A distance sensor weighing about 15 g has to stand at the front edge of a robot's brick-type deck. This piece connects the two; pupils press it on and pull it off by hand.

From the middle of the deck's front row of holes, at deck level, x rearward, in mm:
- Deck holes at 8 pitch, including x = 0 and 8 at y = ±8. The deck ends at x = −3.9.
- Connection below: standard two-module snap pins, body 4.7, collar 5.7, lips 5.5, standing 7.8 out of the deck.
- Sensor: its flat back lies at x = −3.9. Two pins of the same kind enter horizontally at y = 0, heights 3.9 and 11.9.
- A cable passes overhead, 27 above the deck.
- A controller case begins at x = 24.

Indoor use. Annual need: 2,000.

Pin holes in two directions, with counterbores, suit a moulded ABS part with slides from above and below.

The body is a block 10 mm wide and 7.8 mm deep, flanked by two tubes over the front deck holes. It is 23.4 mm high, three modules, which stays under the cable. Two cross holes take the sensor's pins.

The sensor hangs ahead of the front face and tips the post forward about its front edge. Pins in the front row alone would resist at 3.9 mm from that edge. So two feet, one module high, reach back to the next row, where the pins hold at 11.9 mm.

Each vertical hole is 4.8 mm, narrowest in its middle, with a wider mouth above for the pin's lips. In the front tubes a 5.6 mm bore carries on to the top, leaving a wall of about 1 mm instead of a solid column. A pocket 6.5 mm deep hollows the block's top for the same reason.

CAD program (CadQuery, mm):

```python
"""Ranger post. Stands on z = 0 over four deck holes; its cross holes carry the ranger."""

import math
import cadquery as cq

DRAFT, BORE_DRAFT = 1, 1.5
PITCH = 8
MODULE = 7.8
BRICK_HOLE = 4.8
BRICK_CBORE, BRICK_CBORE_H = 6, 0.9
POST_H, POST_SOCKETS = 3 * MODULE, (MODULE / 2, MODULE / 2 + PITCH)
POST_BLOCK, POST_BORE, POST_POCKET, POST_POCKET_H = 10, 5.6, (5.4, 6), 6.5
POST_PINS, FOOT_D = [(x, side * PITCH) for x in (0, PITCH) for side in (-1, 1)], 7.6  # two feet reach one column back


def lean(height, angle=DRAFT):
    return height * math.tan(math.radians(angle))


def brick_hole(far=BRICK_CBORE):
    """Cutter for a beam hole, one module long, narrowest in the middle and counterbored at both ends, from the origin along z."""
    land = MODULE / 2 - BRICK_CBORE_H
    land_r = BRICK_HOLE / 2 + lean(land, BORE_DRAFT)
    step = lean(BRICK_CBORE_H, BORE_DRAFT)
    return (
        cq.Workplane("XZ")
        .polyline([
            (0, 0),
            (BRICK_CBORE / 2, 0),
            (BRICK_CBORE / 2 - step, BRICK_CBORE_H),
            (land_r, BRICK_CBORE_H),
            (BRICK_HOLE / 2, MODULE / 2),
            (land_r, MODULE - BRICK_CBORE_H),
            (far / 2 - step, MODULE - BRICK_CBORE_H),
            (far / 2, MODULE),
            (0, MODULE),
        ])
        .close()
        .revolve(360, (0, 0, 0), (0, 1, 0))
    )


# feet
above = (
    cq.Workplane("XZ")
    .polyline([
        (-PITCH, MODULE + lean(PITCH)),
        (2 * PITCH, MODULE - lean(2 * PITCH)),
        (2 * PITCH, 2 * MODULE),
        (-PITCH, 2 * MODULE),
    ])
    .close()
    .extrude(2 * PITCH, both=True)
)
foot = (
    cq.Workplane("XY", origin=(0, PITCH, 0))
    .moveTo(0, -MODULE / 2)
    .lineTo(PITCH, -FOOT_D / 2)
    .threePointArc((PITCH + FOOT_D / 2, 0), (PITCH, FOOT_D / 2))
    .lineTo(0, MODULE / 2)
    .close()
    .extrude(MODULE)
    .cut(above)
)
post = foot.union(foot.translate((0, -2 * PITCH, 0)))

half_block = (
    cq.Workplane("YZ", origin=(0, 0, POST_H / 2))
    .rect(POST_BLOCK, POST_H)
    .extrude(MODULE / 2, taper=DRAFT / 2)
)
post = post.union(half_block.union(half_block.mirror("YZ")))
for y in (PITCH, -PITCH):
    post = post.union(
        cq.Workplane(cq.Plane((0, y, 0), (0, -y, 0), (0, 0, 1)))
        .circle(MODULE / 2)
        .extrude(POST_H)
    )

socket = brick_hole().rotate((0, 0, 0), (0, 1, 0), 90)
for z in POST_SOCKETS:
    post = post.cut(socket.translate((-MODULE / 2, 0, z)))

pin_hole = brick_hole(POST_BORE)
for x, y in POST_PINS:
    post = post.cut(pin_hole.translate((x, y, 0)))

bore_h = POST_H - MODULE
for y in (PITCH, -PITCH):
    post = post.cut(
        cq.Workplane(
            obj=cq.Solid.makeCone(
                POST_BORE / 2,
                POST_BORE / 2 + lean(bore_h, DRAFT / 2),
                bore_h,
                cq.Vector(0, y, MODULE),
            )
        )
    )

# the pocket cutter starts above the top and keeps its draft
over = 1
pocket = (
    cq.Sketch()
    .rect(POST_POCKET[0] + 2 * lean(over), POST_POCKET[1] + 2 * lean(over))
    .vertices()
    .fillet(0.6 + lean(over))
    .reset()
)
post = post.cut(
    cq.Workplane(cq.Plane((0, 0, POST_H + over), (1, 0, 0), (0, 0, -1)))
    .placeSketch(pocket)
    .extrude(POST_POCKET_H + over, taper=DRAFT)
)

result = cq.Workplane(obj=post.val().fix())
```
